Inside a drone's body, the inner end of each 28 mm arm tube must be held midway between two plates that are 38 mm apart. Design one of the two halves that grip it, from above and from below.

The grip is centred 98 mm from the body's centre, and the tube ends at 88 mm. Both plates have 3.4 mm holes there, 17 mm to either side of the tube's axis. The rotor's 80 N at 650 mm levers about a support at 173 mm, so the tube presses on the lower half with about 510 N. The place is dry. With six arms to an aircraft, 960 halves are needed each year.

One shape serves above and below, which doubles the batch. It is milled on end from 6061: a block 42 mm wide and 10 mm long with a half-round seat of 14 mm radius, and two 3.4 mm holes at ±17 mm for bolts that pass through both plates.

Each half is 18.6 mm high, not 19, so a 0.8 mm gap stays between the pair. The bolts then squeeze the tube instead of pressing one half on the other. Five millimetres of metal remain between tube and plate.

The load is mild: 510 N on a 28 x 10 mm seat is 1.8 MPa. The thinnest wall, 1.3 mm between bolt hole and seat, lies beside the load's path. At 10 mm long, the clamp covers 93 to 103 mm and leaves the tube's last 5 mm free.

The model, in CadQuery:

```python
"""Arm clamp. One half, drawn as the upper one; the tube's axis is x, and x = 0 lies 98 mm from the body's centre."""

import cadquery as cq

SIDES = (1, -1)
CLEAR = {3: 3.4, 4: 4.5, 5: 5.5}
BOX_H = 38
CLAMP_L = 10
CLAMP_W = 42
CLAMP_BOLT_Y = 17
CLAMP_GAP = 0.8
TUBE_D = 28

clamp = (
    cq.Workplane("XY")
    .workplane(offset=CLAMP_GAP / 2)
    .box(CLAMP_L, CLAMP_W, (BOX_H - CLAMP_GAP) / 2, centered=(True, True, False))
)
tube = cq.Workplane("YZ").circle(TUBE_D / 2).extrude(CLAMP_L, both=True)
bolts = (
    cq.Workplane("XY")
    .pushPoints([(0, s * CLAMP_BOLT_Y) for s in SIDES])
    .circle(CLEAR[3] / 2)
    .extrude(BOX_H)
)

result = clamp.cut(tube).cut(bolts)
```
